A milling spindle is held off a robot's tool flange by a welded bracket, and this is the post between its two plates. The lower plate is a disc 180 mm across with six M10 hexagon heads, 16 mm across flats, on a 125 mm circle. The upper plate, 80 x 150 mm, has its underside centred 122 mm above the disc and leans 13° along its length; four M6 screws go in from below on 46 x 120 mm. The cutter's tip is about 300 mm from the post's foot and may be pushed by 425 N from any side. Make 400 a year.

Pushes come from every side, so the post should be equally stiff both ways and good in torsion. Square hollow section is both, and comes as stock: 60 x 60 x 5 mm in S235, which welds without preheating.

The worst bending at the foot is 425 N x 0.3 m = 128 N m. On a section modulus of about 17,300 mm³ that is 7 MPa. The section is chosen for stiffness, since a soft post would chatter.

At 60 mm it leaves 10 mm on each side of the upper plate for a fillet weld. Its rounded corners reach 39 mm from the axis, at least 14 mm clear of the bolt heads, and the M6 screws stay reachable outside it.

Two saw cuts make it, one square and one mitred at 13°, so the lean needs no wedge.

The part in OpenSCAD (millimetres):

```openscad
// Spindle stand.

$fn = 96;

stand_w = 60;
stand_wall = 5;
stand_r = 8;
stand_l = 122;
stand_mitre = 13;

module rounded_square(w, r) {
    offset(r = r)
        square(w - 2 * r, center = true);
}

module stand() {
    difference() {
        linear_extrude(height = stand_l + stand_w)
            difference() {
                rounded_square(stand_w, stand_r);
                rounded_square(stand_w - 2 * stand_wall, stand_r - stand_wall);
            }

        // mitred top
        translate([0, 0, stand_l])
            rotate([-stand_mitre, 0, 0])
                translate([-stand_w, -stand_w, 0])
                    cube(2 * stand_w);
    }
}

stand();
```
